Design the plate that fixes a small hand winch to the wall. Datum is the crank axis, x to the right and y up. 20,000 a year.

Four pillars stand on it, at (-23, -11), (23, -11), (-23, 59) and (17, 39.2). Each has a 5.1 mm soft tail, to be joined permanently, and nothing may stand proud on the wall side. A plastic bush for the crank shaft sits at the origin; its 12.8 mm square neck, with 3.5 mm corners, must not turn. A steel stop bar has a tab 5 mm wide and 3.5 mm thick that plugs in at x = 0, with its top face at y = 70.

The housing closes round the plate. Its inside is 92 x 94 mm, centred on (0, 24), with a bulge 26 mm wide that reaches y = 77. The line pulls up with 310 N, 20 mm off the wall, and a hand can pull with 100 N, 120 mm off the wall. Customers use 4.8 mm screws. Damp room.

Everything here is holes in a flat sheet, so it is a stamping: 1.9 mm mild steel, zinc plated for the damp. At 91 x 93 mm with 4 mm corners it fills the housing with 0.5 mm to spare all round.

The wall screws go as far apart as that allows, in 5.5 mm holes 6 mm from the edges, 79 mm apart across and 81 mm up. A hand's 100 N at 120 mm then adds 100 x 120 / 81 / 2 = 74 N to each of two screws.

The pillar holes are 5.1 mm, countersunk to 6.8 mm on the wall side, so the tails spread into the sink and finish flush. The bush has a 13 mm square hole.

The stop bar's slot ends at y = 70.3 and the plate's edge lies at 70.5, which would leave a 0.2 mm sliver. An ear 18 mm wide and 4 mm high, inside the housing's bulge, puts 4.2 mm of steel above the slot.

The part in OpenSCAD (millimetres):

```openscad
// Base plate.

$fn = 96;

EDGE = 0.5;
FIXING_HOLE = 5.5;
LINE_D = 2;
HOUSING_W = 96;
HOUSING_H = 98;
HOUSING_Y = 24;
WALL = 2;
PLATE_T = 1.9; // 14 gauge
PLATE_R = 4;
// on top of the base plate
EAR_W = 18;
EAR_H = 4;
EAR_R = 1.5;
FIXING_EDGE = 6; // to the four wall screws
PILLARS = [[-23, -11], [23, -11], [-23, 59]];
PILLAR_HOLE = 5.1;
PILLAR_SINK = 6.8;
STOP_Y = 70;
STOP_T = 3.5;
STOP_TAB = 5;
BUSH_HOLE = 13;
BUSH_HOLE_R = 3.5;
MODULE = 1.5;
PINION_TEETH = 24;
DRUM_TEETH = 33; // the same teeth meet only once in 11 turns of the crank
BARREL_D = 30;
BASE_W = HOUSING_W - 2 * WALL - 1;
BASE_H = HOUSING_H - 2 * WALL - 1;
WINCH_FIXINGS = [
    for (i = [-1, 1], j = [-1, 1])
        [i * (BASE_W / 2 - FIXING_EDGE), HOUSING_Y + j * (BASE_H / 2 - FIXING_EDGE)]
];
STOP_SLOT = [STOP_TAB + 2 * EDGE, STOP_T + 0.3, EDGE];
BACK_SLOT = [0, STOP_Y - STOP_T + STOP_SLOT[1] / 2];
GEAR_CENTRES = MODULE * (PINION_TEETH + DRUM_TEETH) / 2;
WIND_R = BARREL_D / 2 + LINE_D;
MESH = acos(WIND_R / GEAR_CENTRES); // the line leaves the drum plumb under its guide
DRUM_AT = [WIND_R, GEAR_CENTRES * sin(MESH)];

eps = 0.01;

module rounded_rect(width, height, radius, at = [0, 0]) {
    translate(at)
        offset(r = radius)
            offset(delta = -radius)
                square([width, height], center = true);
}

module ear() {
    height = BASE_H / 2 + EAR_H;
    rounded_rect(EAR_W, height, EAR_R, [0, HOUSING_Y + height / 2]);
}

module outline() {
    // fillets the inner corners at the foot of the ear
    offset(r = -EAR_R)
        offset(delta = EAR_R)
            union() {
                rounded_rect(BASE_W, BASE_H, PLATE_R, [0, HOUSING_Y]);
                ear();
            }
}

// countersunk from the underside
module csk_hole() {
    translate([0, 0, -eps]) {
        cylinder(h = PLATE_T + 2 * eps, d = PILLAR_HOLE);
        cylinder(h = PILLAR_SINK / 2 + eps, r1 = PILLAR_SINK / 2 + eps, r2 = 0);
    }
}

// Lies flat on the wall, the pillars riveted flush
module plate() {
    difference() {
        linear_extrude(PLATE_T)
            difference() {
                outline();
                rounded_rect(BUSH_HOLE, BUSH_HOLE, BUSH_HOLE_R);
                rounded_rect(STOP_SLOT[0], STOP_SLOT[1], STOP_SLOT[2], BACK_SLOT);
                for (p = WINCH_FIXINGS)
                    translate(p)
                        circle(d = FIXING_HOLE);
            }
        for (p = concat(PILLARS, [DRUM_AT]))
            translate(p)
                csk_hole();
    }
}

plate();
```
